A two-jaw gripper needs a top piece that encloses its moving racks and lets the jaws slide out at both ends. The jaws run on their own guides and must not touch it. Sizes in mm from the centre of its underside, x along the travel.

- It stands on a housing rim of 64 x 46 with corners cut 2.5. Four M4 x 25 screws on 51 x 36 reach threads that start at z −5.
- Two 2.02 pins at x ±29 stand 5 high. Their spacing scatters by 0.03.
- The jaws are 21.6 wide, with soles at z 8.7 and tops at z 18. They travel out to x ±39. Shut, they end at x ±26, and the piece is lowered over them.
- Racks and jaw tails sweep x ±26 within y ±13, and x ±23 from there out to y ±20, up to z 8.5.
- Fingers 22 wide pass over at z 18.
- Dry indoor air, handling knocks; 500 a year.

Nothing slides on this piece, so it needs position and cover rather than a bearing surface. It is milled from 7075-T6 and hard anodised against knocks.

Its height of 17 mm stays 1 mm under the passing fingers. A channel 22 mm wide and 8.5 mm deep leaves the jaws 0.2 mm at each side and below. From underneath, a room of 52.6 x 41 mm, 8.7 mm high, clears tails and racks and opens into the channel. A sill 5.7 mm thick remains at each end and closes the mechanism under the jaws.

The pins stand in these sills. Their holes are 2.1 mm, which takes up the scatter in spacing and still keeps the side play well below the 0.2 mm seam. The M4 heads sink 5 mm, which puts them below the top and leaves 3.3 mm of metal under them, above the room.

The part in CadQuery (millimetres):

```python
"""Guide head."""

from math import radians, tan
import cadquery as cq

CLEARANCE = {2: 2.4, 2.5: 2.9, 3: 3.4, 4: 4.5}
COUNTERBORE = {2: 4.2, 2.5: 5.5, 3: 6, 4: 7.5}
REAM_RUNOUT = 0.6
DRILL_POINT = 140
BODY_W, BODY_D, BODY_CORNER = 64, 46, 2.5
EDGE = 0.5
HEAD_H = 17
CHANNEL_W, CHANNEL_DEPTH = 22, 8.5
FLOOR_Z = HEAD_H - CHANNEL_DEPTH
HEAD_SCREW_M = 4
HEAD_SCREW_SINK = 5
HEAD_SCREWS = (51, 36)
HEAD_DOWEL_L = 10
HEAD_DOWEL_X = 29
HEAD_DOWEL_HOLE = 2.1  # in the head: its play takes up the scatter of the dowels' distance
HEAD_DOWELS = [(-HEAD_DOWEL_X, 0), (HEAD_DOWEL_X, 0)]
DOWEL_SPARE = 0.5  # room beyond a dowel's free end
HEAD_DOWEL_SEAT = HEAD_DOWEL_L / 2 + DOWEL_SPARE
SEAM = 0.2  # a jaw touches neither the head nor the other jaw's tail
JAW_L = 26
SILL_GAP = 0.3  # the head passes over the closed jaws
ROOM_L, ROOM_W, ROOM_R, ROOM_H = 2 * (JAW_L + SILL_GAP), 41, 2.1, FLOOR_Z + SEAM


def point_length(d):
    """The height of a drill's cone."""
    return d / 2 / tan(radians(DRILL_POINT / 2))


def ream_drill(d):
    """The drill that goes before a reamer."""
    return round(d - 0.2, 1)


def stepped_hole(d, depth, drill, drill_depth):
    """The room of a blind hole under z = 0: finished to depth, drilled further."""
    return (
        cq.Workplane("XZ")
        .polyline([(0, 0), (0, -drill_depth - point_length(drill)), (drill / 2, -drill_depth), (drill / 2, -depth),
                   (d / 2, -depth), (d / 2, 0)])
        .close()
        .revolve(360, (0, 0), (0, 1))
    )


def reamed_hole(d, depth):
    return stepped_hole(d, depth, ream_drill(d), depth + REAM_RUNOUT)


dowel_seat = reamed_hole(HEAD_DOWEL_HOLE, HEAD_DOWEL_SEAT).rotate((0, 0, 0), (1, 0, 0), 180)

head = (
    cq.Workplane("XY")
    .box(BODY_W, BODY_D, HEAD_H, centered=(True, True, False))
    .edges("|Z")
    .chamfer(BODY_CORNER)
    .faces(">Z")
    .edges()
    .chamfer(EDGE)
    .copyWorkplane(cq.Workplane("XY", origin=(0, 0, HEAD_H)))
    .rect(BODY_W, CHANNEL_W)
    .cutBlind(-CHANNEL_DEPTH)
    .rarray(*HEAD_SCREWS, 2, 2)
    .cboreHole(CLEARANCE[HEAD_SCREW_M], COUNTERBORE[HEAD_SCREW_M], HEAD_SCREW_SINK)
)

# The room for racks and tails leaves a sill of the floor at each end
room = (
    cq.Workplane("XY")
    .box(ROOM_L, ROOM_W, ROOM_H, centered=(True, True, False))
    .edges("|Z")
    .fillet(ROOM_R)
)
head = head.cut(room)

for x, y in HEAD_DOWELS:
    head = head.cut(dowel_seat.translate((x, y, 0)))

result = head
```
